Four of these in each machine, 4,000 a year, guide a clamp plate that slides and turns by hand on dry 22 mm stainless posts. Each is pushed into the end of an aluminium collar with a 25 mm bore and an internal groove 26 mm across, lying 20 to 23 mm in from the collar's end face, which is 31 mm across at its smallest; it must stay in without glue or tools. When the plate is locked, a screw presses the post against it with up to 1,000 N, and when the plate is lowered its edge has to find the top of a post; ethanol is wiped over it.

Acetal slides on stainless steel without grease and stands ethanol. At 4,000 a year it can be turned from bar, with no mould to pay for.

The body is 25 mm outside, to suit the collar, and 22.5 mm inside, which leaves 0.25 mm of play round the post. It is 22 mm long. Spread over that length, 1,000 N is about 1,000 / (22 x 22) = 2 MPa, and the 1.25 mm wall is backed by the collar.

A barb at the inner end, 25.7 mm across, snaps into the collar's groove. It is squeezed by 0.7 mm on the way in, just under 3%, which acetal recovers from. A ramp from 24.5 mm starts it into the bore.

A flange of 31 mm and 1.5 mm thickness stops it at the collar's face and matches the smaller face. The bore has a 1 mm lead at the flange, to find the post, and 0.5 mm at the other end.

The part in CadQuery (millimetres):

```python
"""Sleeve."""

import cadquery as cq

SLEEVE_FLANGE, SLEEVE_FLANGE_T = 31, 1.5
SLEEVE_D, SLEEVE_L, SLEEVE_BORE, SLEEVE_LEAD = 25, 22, 22.5, (0.5, 1)  # one in each end of a collar
BARB_D = 25.7
BARB_TIP = 24.5
BARB_RAMP = 1.4
BARB_L = 1.8

barb = (
    cq.Workplane("XZ", origin=(0, 0, -SLEEVE_L))
    .polyline([(0, 0), (BARB_TIP / 2, 0), (BARB_D / 2, BARB_RAMP), (BARB_D / 2, BARB_L), (0, BARB_L)])
    .close()
    .revolve(360, (0, 0, 0), (0, 1, 0))
)

sleeve = (
    cq.Workplane("XY")
    .circle(SLEEVE_D / 2)
    .extrude(-(SLEEVE_L - BARB_L))
    .union(barb)
    .union(cq.Workplane("XY").circle(SLEEVE_FLANGE / 2).extrude(SLEEVE_FLANGE_T))
    .faces(">Z")
    .workplane()
    .hole(SLEEVE_BORE)
)
for rim, lead in zip(("<Z", ">Z"), SLEEVE_LEAD):
    sleeve = sleeve.faces(rim).edges(cq.selectors.RadiusNthSelector(0)).chamfer(lead)

result = sleeve
```
